- Rear flange of the box beam that takes a jaw crusher's thrust across the frame, between side walls 1000 mm apart.
- Datum: mid-width, and the upper face of the beam's bed, on which this part stands.
- The beam's front flange is 75 mm thick, with 305 mm clear between the two. The beam's top plate meets this part from 165 to 215 mm up. The bed is 50 mm thick too.
- Passing through both flanges: an M48 screw at mid-width and M36 studs at ±270 mm, all 115 mm up; M24 studs at ±464 mm, 100 mm up, in 28 mm holes.
- The screw's collar is shut in against the rear face by a cap on four M16 screws, on a 114 mm circle.
- Nuts on the studs bear on the rear face.
- Thrust: 1.83 MN at most, spread by shims over the middle 800 mm of the front flange, 250 times a minute.
- 40 a year.

As the outer flange of a beam in bending, this part is in tension. With the thrust spread over the middle 800 mm of a 1000 mm span and the ends taken as free, the moment is 1.83 MN × (2 × 1000 - 800) / 8 = 275 kN m. The flanges' middles are 362 mm apart, so the pull is 0.76 MN.

I use a flame-cut S355 plate, 1000 × 235 × 40 mm. The weakest section is at mid-width, where the screw's 52 mm hole leaves 183 mm: 0.76 MN / (183 × 40 mm) = 104 MPa if the flange works alone. The bed and the top plate help as webs: a sixth of their section, 2 × 305 × 50 / 6 = 5080 mm², counts with this flange, which brings the stress down to 0.76 MN / (7320 + 5080 mm²) = 61 MPa. Welded ends will lower that. A plate with drilled holes endures a pulsing stress of about 66 MPa, so this one lasts at 250 strokes a minute, but with little to spare.

The plate stands 20 mm above the beam's top plate, which gives a ledge for the weld. The M36 studs get 39 mm holes. The screw's hole is drilled after welding, in line with the one in the front flange, so that the long screw runs straight. The four M16 threads are tapped in the same plate.

The model, in FreeCAD:

```python
"""Beam back. Tapped M16 for the thrust cap. Drawn lying flat: y runs up from the bed, and z = 0 is the rear face."""

import math
import FreeCAD as App
import Part
from FreeCAD import Vector


def sin(angle):
    return math.sin(math.radians(angle))


def cos(angle):
    return math.cos(math.radians(angle))


def swung(point, angle, origin=(0, 0)):
    """A point of a side view that is turned by angle and set at origin."""
    return (origin[0] + point[0] * cos(angle) - point[1] * sin(angle), origin[1] + point[0] * sin(angle) + point[1] * cos(angle))


SIDES = (-1, 1)                             # flywheel side, pulley side
INSIDE = 500
PLATE_T = 40
SKIM = 5                                    # milled off the seating faces after welding
WAY_Z = -130                                # the milled way that the toggle block slides on
BED_Z = WAY_Z + SKIM
BEAM_H = 235
COVER_BOLTS = 8
BLOCK_EAR_H = 80
GIB_Y = 464
GIB_STUD_UP = 25
GIB_HOLE_D = 28
GIB_Z = WAY_Z + BLOCK_EAR_H
JACK_Z = -10
JACK_D = 48
THRUST_CAP_SCREW_R = 57
DRAW_Y = 270
CLEAR = {8: 9, 12: 13.5, 16: 17.5, 20: 22, 24: 26, 30: 33, 36: 39, 48: 52}


def bolt_circle(radius, count=COVER_BOLTS, start=22.5):
    return [swung((radius, 0), start + k * 360 / count) for k in range(count)]


THRUST_CAP_SCREWS = bolt_circle(THRUST_CAP_SCREW_R, 4, 45)
BEAM_BOLTS = ((-DRAW_Y, 36), (0, JACK_D), (DRAW_Y, 36))
BEAM_HOLES = [(y, JACK_Z - BED_Z, CLEAR[d]) for y, d in BEAM_BOLTS]
GIB_HOLES = [(s * GIB_Y, GIB_Z + GIB_STUD_UP - BED_Z, GIB_HOLE_D) for s in SIDES]
height = BEAM_H
thickness = PLATE_T
holes = [*BEAM_HOLES, *GIB_HOLES, *[(across, JACK_Z - BED_Z + up, 16) for across, up in THRUST_CAP_SCREWS]]
width = 2 * INSIDE

plate = Part.makeBox(width, height, thickness, Vector(-width / 2, 0, 0))
for across, up, d in holes:
    plate = plate.cut(Part.makeCylinder(d / 2, thickness + 2, Vector(across, up, -1)))

result = plate
Part.show(result)
```
